In a machine that packs parts into carrier tape, this shaft turns the sprocket that pulls the tape. A stepper drives it through a toothed belt, and the operator turns it by a knob to thread new tape. Positions run backward from the rear face of the front bearing.

- Front bearing 8 x 16 x 5, from -5 to 0, pressed into its leg; the leg's hole in front of it is 9 wide.
- Wave washer 8.1 x 10.5 behind that bearing, 1 thick when it pushes with 15 N.
- Rear bearing 8 x 16 x 5, from 79 to 84, sliding in its wall up to a ledge at 84; the hole behind the ledge is 13 wide, and the wall ends at 89.
- Sprocket, bore 10, from 45 to 60.7, M4 set screw at 51.
- Belt pulley, bore 10, from 62 to 78, M4 set screw at 74.5, same side.
- Knob, bore 8, from -12.5 to its blind end at -28, M4 set screw at -23, opposite side.
- Torque: 0.6 N m from the belt, 1 N m by hand, starting and stopping all day.
- Wiped with alcohol. 100 a year.

The wheels need a 10 mm seat and the bearings 8 mm, so the shaft is thickest in the middle and both wheels can slide on over an end. It is turned from stainless 303, which cuts freely and stands alcohol, against the tailstock because it is 112 long.

The 9.98 middle runs from 1 to 79. Its rear shoulder locates the rear bearing, whose seat is 8.004, a light press. The front seat is 7.99, so the shaft slides in that ring and the wave washer, resting on the front shoulder, takes up the end play of both bearings.

One milled flat, 0.5 deep from 45 to 77.5, serves both wheels' set screws. A second on the opposite side, from -27 to -14, serves the knob. Burrs from the screws stay below the round, so the wheels come off again. The front end stops 1 short of the knob's blind end.

By hand, the 7.5 left at the knob's flat sees 16 x 1,000 / (π x 7.5³) = 12 N/mm², so strength doesn't set the size.

The part in CadQuery (millimetres):

```python
"""Knob shaft."""

import cadquery as cq

BEARINGS = {"624": (4, 6.9, 13, 5), "688": (8, 10.6, 16, 5), "698": (8, 11.5, 19, 6), "608": (8, 12.5, 22, 7), "F6800": (10, 12.9, 19, 5),
            "F6900": (10, 13.8, 22, 6), "one-way": (8, 12.5, 22, 9)}  # bore, inner ring, outside, width
SHAFT_SEAT = 0.004
RING_SLIP = 0.01
TRACK_BASE = (15, 369), (17, 96), (822, 834)  # from and to along x, y and z
SPROCKET_Y = 62
BEARING_SPRING = 8.1, 10.5, 1  # a leg's bearing is pressed into the leg and slides on the shaft; a wave washer behind it holds the shaft against the wall's bearing
PULLEY_Y = 95


def stepped(start, steps, edge=0.5):
    """A turned piece along z from start, by steps of (diameter, z at its end), chamfered at both ends."""
    points, z = [], start
    for d, end in steps:
        points += [(d / 2, z), (d / 2, end)]
        z = end
    first, last = points[0][0], points[-1][0]
    profile = [(0, start), (first - edge, start), (first, start + edge), *points[1:-1], (last, z - edge), (last - edge, z), (0, z)]
    return cq.Workplane("XZ").polyline(profile).close().revolve(360, (0, 0, 0), (0, 1, 0))


def flat(d, ends, turn=0):
    """The cutter of a flat for a set screw, 0.5 deep."""
    return (
        cq.Workplane("XY")
        .box(d / 2 + 0.5, d, ends[1] - ends[0], centered=(False, True, False))
        .translate((d / 2 - 0.5, 0, ends[0]))
        .rotate((0, 0, 0), (0, 0, 1), turn)
    )


def sprocket_shaft(nose, flat_end):
    """From the back of the front bearing backward."""
    front, back = TRACK_BASE[1]
    between = back - front
    shaft = stepped(-nose, [(7.98, -BEARINGS["688"][3]), (8 - RING_SLIP, BEARING_SPRING[2]), (9.98, between), (8 + SHAFT_SEAT, between + 6)])
    return shaft.cut(flat(10, (SPROCKET_Y - front, flat_end - front), -90))


result = sprocket_shaft(27, PULLEY_Y - 0.5).cut(flat(8, (-27, -14), 90))
```
